This is the hinge pin of a tail flap on a small swimming robot; 20 a year, always wet. It must turn with the flap's printed fork and run in two plastic bushes fixed to the hull. It can only be put in from the fork's outer side.

Measured inward from that side, the outer ear fills 0 to 4.5 mm with a 5 mm hole, the bushes 4.8 to 15.9 mm with a 5 mm bore that closes in by up to 0.085 mm when they are pressed home, and the inner ear 16.2 to 20.7 mm with a 4 mm hole. A servo's screw head needs the last 1.5 mm of the inner ear. When someone leans on the flap, the outer ear pushes on the pin with 95 N, 5.2 mm from the middle of the nearer bush.

It is pushed through from one side, so each section has to pass the holes before its own. I step it down: a 5.06 mm head for the outer ear, a 4.9 mm journal, and a 4.06 mm tip for the inner ear. The journal slides freely through the outer hole, and both ends begin to grip only in the last few millimetres, which spares the bushes.

The 0.06 mm of interference holds each end in its ear only if the holes are true to size. Printed holes stray by 0.1 mm or more, so both must be printed 0.3 mm small and reamed to 4 and 5 mm before the pin goes in. The head is knurled so that the pin turns with the fork and not in it. It is 19.2 mm long, which leaves the servo's screw its 1.5 mm.

Bending is 95 × 5.2 = 494 N mm on a 4.9 mm journal, or 43 MPa, far below the yield of stainless 316. I choose that steel for the water, not for strength. Journal, tip and head are turned in one chucking, so they run true to each other.

The model, in CadQuery:

```python
"""Pivot pin. Pressed into both ears of the flap's fork, its head knurled; its journal runs in the bushes.
Z runs outward from the tip's end, which lies 19.2 mm in from the fork's outer side. The knurl isn't drawn."""

import cadquery as cq

EDGE = 0.3  # the chamfer on turned pieces
RING_FITTED = 0.8
MICRO = (31, 15.2, 29.5)
MICRO_BOSS = (11, 1.5)
MICRO_X = 2.5
HORN_HUB_L = 5.2
HORN_X = MICRO_X + MICRO[2] + MICRO_BOSS[1] + RING_FITTED + HORN_HUB_L  # its outer face
HORN_FLOAT = 0.6
HORN_SCREW_ROOM = (6.4, 1.5)
EAR_T = 4.5
BUSH_BORE = 5
BUSH_FLANGE = (9, 0.8)
END_PLAY = 0.3
EAR_X = HORN_X + HORN_FLOAT  # the fork's inner face
KNUCKLE_X, KNUCKLE_W = EAR_X + EAR_T + END_PLAY + BUSH_FLANGE[1], 9.5
KNUCKLE_OUT_X = KNUCKLE_X + KNUCKLE_W
FORK_OUT_X = KNUCKLE_OUT_X + BUSH_FLANGE[1] + END_PLAY + EAR_T
PIN_D, PIN_TIP_D, PIN_GRIP = 4.9, 4, 0.06  # its knurled head has the bushes' size
PIN_X = EAR_X + HORN_SCREW_ROOM[1]
PIN_L, PIN_TIP_L = FORK_OUT_X - PIN_X, EAR_X + EAR_T + END_PLAY - PIN_X

tip, journal, head = (PIN_TIP_D + PIN_GRIP) / 2, PIN_D / 2, (BUSH_BORE + PIN_GRIP) / 2
pin = (
    cq.Workplane("XZ")
    .polyline([(0, 0), (tip - EDGE, 0), (tip, EDGE), (tip, PIN_TIP_L), (journal, PIN_TIP_L + journal - tip), (journal, PIN_L - EAR_T),
               (head, PIN_L - EAR_T + EDGE), (head, PIN_L), (0, PIN_L)])
    .close()
    .revolve(360, (0, 0), (0, 1))
)

result = pin
```
